A swivel castor has to be carried under the edge of a 15 mm steel arm on a mobile robot. This part spreads the arm's edge out to the castor's top plate.

- Castor plate: 100 x 85 mm, 8 mm thick, corners of 10 mm, four 9 mm holes on 80 x 60 mm.
- Its M8 screws are 18 mm long and come from below.
- The arm stands on top, along the 85 mm direction, its middle 6.5 mm to one side of the castor's centre.
- Load up to 2,400 N upward; the wheels trail 20 mm in any direction.
- Indoor floors with small steps.
- 1,200 a year.

Four threads and a weldable face are all that is needed, so this is a laser-cut S355 plate, tapped and welded to the arm. Its outline follows the castor's plate, 100 x 85 mm with 10 mm corners, so nothing stands out.

The thickness is 10 mm. The M8 screws reach 10 mm past the castor's plate, so they fill the thread and end flush with the top.

It is also strong enough. With the wheels trailing sideways, the load acts 26.5 mm from the arm's middle and bends the plate with 64 Nm. Across 85 x 10 mm that is 45 MPa, and S355 yields at 355 MPa.

The model, in OpenSCAD:

```openscad
// Castor pad.

$fn = 96;

SIDES = [-1, 1];  // right then left
ENDS = [1, -1];   // front then rear
THICK = 10;
CASTOR_PLATE = [85, 100];  // standard top plate 100 x 85
CASTOR_BOLTS = [for (i = ENDS, j = SIDES) [i * 30, j * 40]];  // holes on 80 x 60
CORNER_R = 10;
BOLT_D = 8;

// Round holes at the given points.
module pierce(points, d) {
    difference() {
        children();
        for (p = points)
            translate(p) circle(d = d);
    }
}

module castor_pad() {
    linear_extrude(THICK)
        pierce(CASTOR_BOLTS, BOLT_D)
            offset(r = CORNER_R)
                square(CASTOR_PLATE - 2 * [CORNER_R, CORNER_R], center = true);
}

castor_pad();
```
